- Job: the upright of a robot's stand. It joins a foot plate to a top plate and carries the whole arm.
- Datum: the stand's axis, at floor level.
- Foot plate: S235, 500 x 500 mm, from 0 to 20 mm high. Anchor bolts at ±205 mm both ways.
- Top plate: S235, 343 x 343 mm with clipped corners, 12 mm thick, upper face at 400 mm.
- Four M16 nuts (24 mm across flats) hang under the top plate at ±149 mm both ways. A ring spanner must reach them.
- Loads: 3,100 Nm of tilt and 2,450 Nm of twist, both reversing.
- The arm reaches 1.83 m, so lean at the stand shows at the tool.
- Dusty indoor hall. 5,000 a year.

The plates leave 400 - 20 - 12 = 368 mm for the column. Twist and tilt come from every side, so a round tube suits better than a profile with a weak direction.

I take S235 pipe, 324 mm across with an 8 mm wall. Its section modulus is 612 cm³, so the tilt gives 5 MPa and strength decides nothing. Stiffness does: the column leans by 3.1 x 10⁶ x 368 / (210,000 x 9.92 x 10⁷) = 0.055 mrad, which is 0.1 mm at 1.83 m.

The nuts' inner corners lie 197 mm from the axis and the pipe ends at 162, so 35 mm stays free for the spanner.

The pipe is sawn square at both ends and needs no other machining. It is the same steel as the plates, so plain fillet welds join them, and paint follows the welding.

CAD program (FreeCAD, mm):

```python
"""Pedestal column. z = 0 is its lower end, on the foot plate, 20 mm above the floor."""

import FreeCAD as App
import Part
from FreeCAD import Vector

PEDESTAL_H = 400
TOP_T, FOOT_T, COLUMN_D, COLUMN_WALL = 12, 20, 324, 8
COLUMN_H = PEDESTAL_H - TOP_T - FOOT_T

outer = Part.makeCylinder(COLUMN_D / 2, COLUMN_H)
bore = Part.makeCylinder(COLUMN_D / 2 - COLUMN_WALL, COLUMN_H)

result = outer.cut(bore)
Part.show(result)
```
